When our stacker backs its forks into a pallet, something must stop the pallet squarely and tell the controls that it has arrived. Design that stop, one for each fork, on the side towards the truck's middle.

Datum is the fork's centreline and the floor, forks down. The fork is 180 mm wide. Its upright has a flat front from about 120 mm up: a 6 mm steel plate to 75 mm either side of the centreline, which you may tap, and flush side plates out to 90 mm. Below that, the side plates curve out to the blade's top, 90 mm high, in a radius of 30 mm. The pallet's deck rides at 90 mm, with goods above it.

A photoelectric sensor, M12 x 1 and 35 mm long, must look at the pallet from 122 mm inboard at height 130, without being hit. At full drive torque each stop takes 1.3 kN, at about 100 mm height. Yearly need is 400, half of them for left forks.

The pallet must be met beside the fork, so the stop is a flat plate with an arm. A strip 40 to 54 mm wide stands inboard of the fork from 50 to 232 mm high, tall enough to meet both pallet and goods. An arm 48 mm high reaches back over the fork's edge to two M5 screws in the upright.

The push at 100 mm lies 92 mm below the arm's middle and twists it: 1300 N x 92 mm gives 130 MPa of shear in 48 x 8 mm. Bending over the fork's edge adds 84 MPa. Together that is about 240 MPa, which is why I use S355 and 8 mm.

The sensor screws into an M12 thread in the plate and is set 1 mm behind the face, so the pallet lands on steel. The plate is laser cut, tapped, countersunk, tumbled and coated. Being flat, it serves the left fork when turned over.

A steel packing 23 mm thick, 34 mm wide and 48 mm high lies between arm and upright, out to the fork's edge. At deck height the fork's heel radius stands 30 mm out from the upright. With the 8 mm plate straight on the upright, a deck riding at 90 mm would meet the radius 22 mm before the stop; the packing brings the face to 31 mm, 1 mm ahead of the radius.

The packing is sawn from bar, milled to thickness, drilled and coated. It is loose and held by the arm's two screws, since a weld at the fork's edge would lie where the arm is stressed most. It is a piece of its own, one for each stop, with two 5.5 mm holes 26 mm from the fork's edge and 12 mm from its top and bottom. The program draws the plate alone. On a left fork the packing lies against the plate's other face.

The screws are countersunk, because even button heads would stand 2.75 mm proud, where the goods land on them first. Their holes have 90 degree countersinks 11.2 mm wide, on both faces so that the plate can still be turned over. Screws M5 x 40 pass the 31 mm of plate and packing and fill the thread in the upright's 6 mm, with 3 mm to spare.

CAD program (OpenSCAD, mm):

```openscad
// Pallet flap.

$fn = 96;
eps = 0.01;

SCREW = 5;
CLEAR = 5.5;       // ISO 273 clearance hole
SUNK_HEAD = 2.24;  // ISO 10642: head over shank

// a fixed pallet stop, on a loose packing of 23; its sensor lies 1 behind its face
FLAP_T = 8;
FLAP_SCREWS = [[-64, 180], [-64, 204]];
FLAP_SWITCH = [-122, 130];

function xy(p) = [p[0], p[1]];
function unit(v) = v / norm(v);

// Points of the arc that rounds corner [u, v, radius].
function rounded(before, corner, after) =
    let (
        point = xy(corner),
        r = corner[2],
        back = unit(xy(before) - point),
        ahead = unit(xy(after) - point),
        half = acos(back * ahead) / 2,
        centre = point + unit(back + ahead) * r / sin(half),
        start = point + back * r / tan(half) - centre,
        from = atan2(start[1], start[0]),
        turn = sign(cross(-back, ahead)) * (180 - 2 * half),
        steps = ceil($fn * abs(turn) / 360)
    )
    [for (i = [0 : steps])
        let (a = from + turn * i / steps)
        centre + r * [cos(a), sin(a)]];

// A polygon through corners [u, v, radius].
module outline(corners) {
    n = len(corners);
    polygon([for (i = [0 : n - 1])
        each rounded(corners[(i + n - 1) % n], corners[i], corners[(i + 1) % n])]);
}

// Round holes in a sketch.
module rounds(d, points) {
    for (p = points)
        translate(p) circle(d = d);
}

// Seats for countersunk screws of size d that go in along +z from the face at -FLAP_T / 2.
module countersinks(d, points) {
    depth = (SUNK_HEAD - 1) * d / 2;
    for (p = points)
        translate([p[0], p[1], -FLAP_T / 2 - eps])
            cylinder(h = depth + eps, r1 = SUNK_HEAD * d / 2 + eps, r2 = d / 2);
}

// drawn in (x, z); the plate lies half to either side
rotate([90, 0, 0])
difference() {
    linear_extrude(height = FLAP_T, center = true)
        difference() {
            outline([
                [-150, 50, 8], [-96, 50, 8], [-96, 168, 4], [-56, 168, 4],
                [-56, 216, 4], [-110, 216, 4], [-110, 232, 4], [-150, 232, 8]
            ]);
            rounds(CLEAR, FLAP_SCREWS);
            rounds(12, [FLAP_SWITCH]);
        }
    countersinks(SCREW, FLAP_SCREWS);
    mirror([0, 0, 1]) countersinks(SCREW, FLAP_SCREWS);  // for the left fork, where the plate is turned over
}
```
